- Job: the turning shell of a driven conveyor roller, on a fixed axle.
- Datum: the free end, z = 0. Total length 602 mm.
- Outside 38 mm, set by the height of the bed.
- Ball bearings 12 × 32 × 10: one at z = 0 to 10, the other at z = 576 to 586. Both go in from the ends, after the sprocket is on.
- Sprocket: 6 mm thick, 36 mm bore, at z = 596 to 602, permanently fixed.
- Axle inside: 15 mm across.
- Loads: a 16 kg carton, at worst on one roller; up to 1,508 N from the chain on the end rollers, at the gearmotor's peak of 20 N m.
- 125 rpm, dry hall, cartons sliding across it.
- 2,000 a year.

With 2,000 a year, the roller should start as stock tube and need only its ends cut. I take S235 tube with a 4 mm wall, turn both ends, and zinc plate it once the sprocket is welded on. Both bearing seats are plugged for the plating: 8 µm of zinc would close them by 0.016 mm and nearly double the press.

The wall is there for the bearings. Their seats are bored to 31.98 mm, a light press, and still leave 3 mm outside. The 30 mm bore between them gives each bearing a shoulder. In bending, 1,508 N acts 18 mm outside the bearing's centre: 27,100 N mm / 2,685 mm³ is 10 MPa.

The sprocket sits on a 35.7 mm spigot, 6 mm long, and against a shoulder that squares it before welding. Welding shrinks the tube there, and the far bearing must still pass. The bore under the sprocket is therefore opened to 32.38 mm down to z = 588, and the true seat begins at 587, clear of the heat.

The model, in FreeCAD:

```python
"""Roller tube."""

import FreeCAD as App
import Part
from FreeCAD import Vector

LEAD = -0.5  # in an outline, a negative third number is a corner's chamfer
ROLLER_D = 38
ROLLER_X = (-306, 296)
SPROCKET_T = 6
SPROCKET_BORE = 36


def half_section(profile):
    """A face in the XZ plane through the points, with their corners chamfered."""
    corners = [Vector(p[0] / 2, 0, p[1]) for p in profile]
    points = []
    for i, corner in enumerate(corners):
        if len(profile[i]) > 2:
            size = -profile[i][2]
            before = corners[i - 1] - corner
            after = corners[(i + 1) % len(corners)] - corner
            points.append(corner + before * (size / before.Length))
            points.append(corner + after * (size / after.Length))
        else:
            points.append(corner)
    return Part.Face(Part.makePolygon(points + [points[0]]))


def turn(profile):
    """Revolves a profile of (diameter, z) about z."""
    return half_section(profile).revolve(Vector(0, 0, 0), Vector(0, 0, 1), 360)


ROLLER_L = ROLLER_X[1] - ROLLER_X[0]
ROLLER_BEARING = (12, 32, 10)  # 6201
ROLLER_SEAT = ROLLER_BEARING[1] - 0.02
ROLLER_TUBE_PROFILE = [(ROLLER_SEAT, 0, LEAD), (ROLLER_D, 0, LEAD), (ROLLER_D, ROLLER_L - SPROCKET_T), (SPROCKET_BORE - 0.3, ROLLER_L - SPROCKET_T), (SPROCKET_BORE - 0.3, ROLLER_L, -0.3),
                       (ROLLER_SEAT + 0.4, ROLLER_L, -0.3), (ROLLER_SEAT + 0.4, ROLLER_L - 14),  # relieved under the sprocket's weld
                       (ROLLER_SEAT, ROLLER_L - 15), (ROLLER_SEAT, ROLLER_L - 26), (30, ROLLER_L - 26), (30, 10), (ROLLER_SEAT, 10)]

result = turn(ROLLER_TUBE_PROFILE)
Part.show(result)
```
